Under a robot's chassis plate hangs a 4 kg battery pack, 140 wide, 260 long and 58 mm high, which staff change from the rear with the robot standing. From the pack's middle in plan, y forward, the plate's flat underside has M5 threads at (±84, ±95) and, about (-76, -152), a rubber grommet 42 mm across that hangs 2.5 mm down; another plate lies 65 mm below it, and the rear castors' forks and wheels, from 11 mm below it down, sweep circles of 118 mm about (±148, -102). A bar across the pack's rear face, screwed with M4 at x = ±84 and 42 mm below the plate, will push it forward against a 6 mm foam pad that should end up 4 mm thick; hard stops and slopes add some 12 N lengthwise, and 3,000 are built a year.

The pack has to slide, so the holder is a sleeve open to the rear: one piece of 1.5 mm DC01, laser-cut, bent and zinc-plated. Four M5 screws through its side flanges hang it from the plate.

The pack has 1.5 mm of play at each side, enough to slide past a slightly uneven bend. Above it the same 1.5 mm would be too little for the grommet behind the sleeve, which hangs 2.5 mm down: the pack would catch on it by 1 mm on the way out and in. So there are 3.5 mm above the pack, and it passes 1 mm under the grommet. The floor's underside hangs 63 mm below the plate, which leaves 2 mm over the plate beneath.

At the front a tab, 60 mm wide, turns up as the end stop. It stands 4 mm from the pack and takes the foam pad. At the rear two ears turn outward, flush with the pack's end face, so a straight bar can close the sleeve. Clinch nuts in 5.4 mm holes give the ears the M4 thread that thin sheet can't hold. The ears end at x = ±92, clear of the castors' sweep by about 3 mm.

The part in build123d (millimetres):

```python
"""Battery box. A sleeve that is open to the rear, where two ears take the strap.

The origin is on the robot's floor, 66 ahead of the pack's middle and 100 below the plate's underside; y is forward, z up."""

import math
from build123d import *

SIDES = {"left": -1, "right": 1}
CHASSIS_Z = 100
BATTERY, BATTERY_Y, BATTERY_PLAY, BATTERY_PAD = (140, 260, 58), -66, 1.5, 4  # it slides out to the rear, between the castors
BATTERY_REAR = BATTERY_Y - BATTERY[1] / 2
BOX_T, BOX_FLANGE, BOX_SCREWS = 1.5, 19, [(84, BATTERY_Y + y) for y in (-95, 95)]
BATTERY_OVER = 3.5  # free height over the pack, which passes 1 under the grommet behind the sleeve
BOX_FLOOR = CHASSIS_Z - BATTERY_OVER - BATTERY[2] - BOX_T
STRAP_H = 20
STRAP_Z = 58
CLINCH_HOLE = 5.4


def both(points):
    return [(side * x, y) for side in SIDES.values() for x, y in points]


STRAP = Plane.XZ.offset(-BATTERY_REAR)
STRAP_SCREWS = both([(BOX_SCREWS[0][0], STRAP_Z)])


def outline(corners, inset=0):
    """A face through corners (u, v, radius), counter-clockwise, set in all round by inset."""
    points, bends = [Vector(*c[:2]) for c in corners], []
    for k, corner in enumerate(corners):
        into, out = (points[k] - points[k - 1]).normalized(), (points[(k + 1) % len(points)] - points[k]).normalized()
        turn, left = math.atan2(into.cross(out).Z, into.dot(out)), Vector(-into.Y - out.Y, into.X + out.X).normalized()
        tip = points[k] + left * (inset / math.cos(turn / 2))
        r = corner[2] - math.copysign(1, turn) * inset if len(corner) > 2 else 0
        reach = r * abs(math.tan(turn / 2))
        bends.append((tip - into * reach, tip + left * math.copysign(r / math.cos(turn / 2) - r, turn), tip + out * reach) if r > 0 else (tip,))
    edges = []
    for k, bend in enumerate(bends):
        edges += [Edge.make_line(bends[k - 1][-1], bend[0])] + ([Edge.make_three_point_arc(*bend)] if len(bend) > 1 else [])
    return Face(Wire(edges))


def folded(path, t):
    """The section of sheet t thick that lies left of path, bent at an inner radius of t."""
    points = [Vector(*p) for p in path]
    ways = [(b - a).normalized() for a, b in zip(points, points[1:])]
    near, far = [], []
    for point, into, out in zip(points, [ways[0], *ways], [*ways, ways[-1]]):
        turn = into.cross(out).Z
        other = point + Vector(-into.Y - out.Y, into.X + out.X) * (t / (1 + into.dot(out)))
        near.append((point.X, point.Y, 2 * t if turn > 0 else t)[: 3 if abs(turn) > 0.01 else 2])
        far.append((other.X, other.Y, t if turn > 0 else 2 * t)[: 3 if abs(turn) > 0.01 else 2])
    return outline(near + far[::-1])


def holes(sizes):
    """Round faces for {diameter: [(u, v), ...]}."""
    return [Face(Wire.make_circle(d / 2, Plane((u, v, 0)))) for d, points in sizes.items() for u, v in points]


x, top, front = BATTERY[0] / 2 + BATTERY_PLAY + BOX_T, CHASSIS_Z - BOX_T, BATTERY_REAR + BATTERY[1] + BATTERY_PAD + BOX_T
with BuildPart() as box:
    with BuildSketch(Plane.XZ.offset(-BATTERY_Y)):
        add(folded([(-x - BOX_FLANGE, top), (-x, top), (-x, BOX_FLOOR), (x, BOX_FLOOR), (x, top), (x + BOX_FLANGE, top)], BOX_T))
    extrude(amount=BATTERY[1] / 2 - 6, both=True)
    with BuildSketch(Plane.YZ):  # end stop
        add(folded([(0, BOX_FLOOR), (front, BOX_FLOOR), (front, STRAP_Z + STRAP_H)], BOX_T))
    extrude(amount=30, both=True)
    with BuildSketch(Plane.XY.offset(STRAP_Z)):
        add(folded([(x - BOX_T, BATTERY_Y), (x - BOX_T, BATTERY_REAR), (x + BOX_FLANGE, BATTERY_REAR)], BOX_T))
        mirror(about=Plane.YZ)
    extrude(amount=STRAP_H / 2, both=True)
    with BuildSketch(Plane.XY.offset(top)):
        add(holes({5.5: both(BOX_SCREWS)}))
    extrude(amount=BOX_T, mode=Mode.SUBTRACT)
    with BuildSketch(STRAP):
        add(holes({CLINCH_HOLE: STRAP_SCREWS}))
    extrude(amount=-BOX_T, mode=Mode.SUBTRACT)

result = box.part
```
